A moulded nylon lever turns the steel stem of a gas valve, and needs a metal core to pass 2 N m without working loose at up to 120 °C. The stem is 5.94 mm with one flat 2 mm off its axis, and reaches 10.3 mm above the core's underside, flat all the way. The lever must go on one way round only and come off for service, held by an M5 × 8 set screw that bears on the flat 4.1 mm above the underside. The nylon round the core is 22.6 mm across and closes over it at 13.6 mm; its mould needs a smooth face round the screw hole to shut on. Quantity: 5,000 a year.

Free-cutting brass turns, broaches and taps easily, and gives the screw a thread that nylon couldn't.

The bore is a D, 6 mm with its flat 2.03 mm off the axis, so the stem slips in with 0.03 mm to spare and only one way round. It runs the full 10.3 mm of the stem's end, which spreads the drive.

Outside, 17 mm leaves nearly 3 mm of nylon round it. The surface is knurled; 2 N m there is only about 0.5 MPa of shear. At the foot the core steps in to 13 mm for 1 mm of height, so that nylon runs under the rim and holds it against a pull.

One side is cut flat, 7.5 mm off the axis. This gives the mould's side core a smooth 8 mm wide face to shut on, and leaves 5.5 mm of brass for the M5 thread, nearly seven turns.

The part in FreeCAD (millimetres):

```python
"""Handle insert."""

import math

import FreeCAD as App
import Part
from FreeCAD import Vector

STEM_D = 6
FLAT_Y = 2
PLAY = 0.06
EDGE = 0.3
HUB_H = 11.2
SCREW_Z = -0.7
SCREW_D = 5
RECESS_H = 6.4
INSERT_D, INSERT_H, INSERT_FLAT_Y, STEP_D, STEP_H = 17, 10.3, 7.5, 13, 1
INSERT_Z = RECESS_H - HUB_H
KEY_Y = FLAT_Y + PLAY / 2  # the flat in the insert's bore


def make_insert_blank():
    step, rim = STEP_D / 2, INSERT_D / 2
    blank = Part.makeCylinder(step, STEP_H).multiFuse([
        Part.makeCylinder(rim, INSERT_H - EDGE - STEP_H, Vector(0, 0, STEP_H)),
        Part.makeCone(rim, rim - EDGE, EDGE, Vector(0, 0, INSERT_H - EDGE)),
    ])
    # turn the seam to -y, where the flat cuts it away
    blank = blank.rotated(Vector(0, 0, 0), Vector(0, 0, 1), -90)
    # a smooth flat round the tapped hole, on which the mould's side core shuts
    return blank.cut(Part.makeBox(INSERT_D, INSERT_D, INSERT_H, Vector(-rim, -INSERT_FLAT_Y - INSERT_D, 0)))


def stem_hole():
    """The D that fits the stem one way only."""
    r = STEM_D / 2
    x = math.sqrt(r**2 - KEY_Y**2)
    right, left = Vector(x, -KEY_Y, 0), Vector(-x, -KEY_Y, 0)
    arc = Part.Arc(right, Vector(0, r, 0), left).toShape()
    flat = Part.LineSegment(left, right).toShape()
    return Part.Face(Part.Wire([arc, flat]))


# the knurl that the lathe rolls on its outside is drawn plain
result = make_insert_blank()
result = result.cut(stem_hole().extrude(Vector(0, 0, INSERT_H)))
result = result.cut(Part.makeCylinder(SCREW_D / 2, INSERT_D, Vector(0, 0, SCREW_Z - INSERT_Z), Vector(0, -1, 0)))
Part.show(result)
```
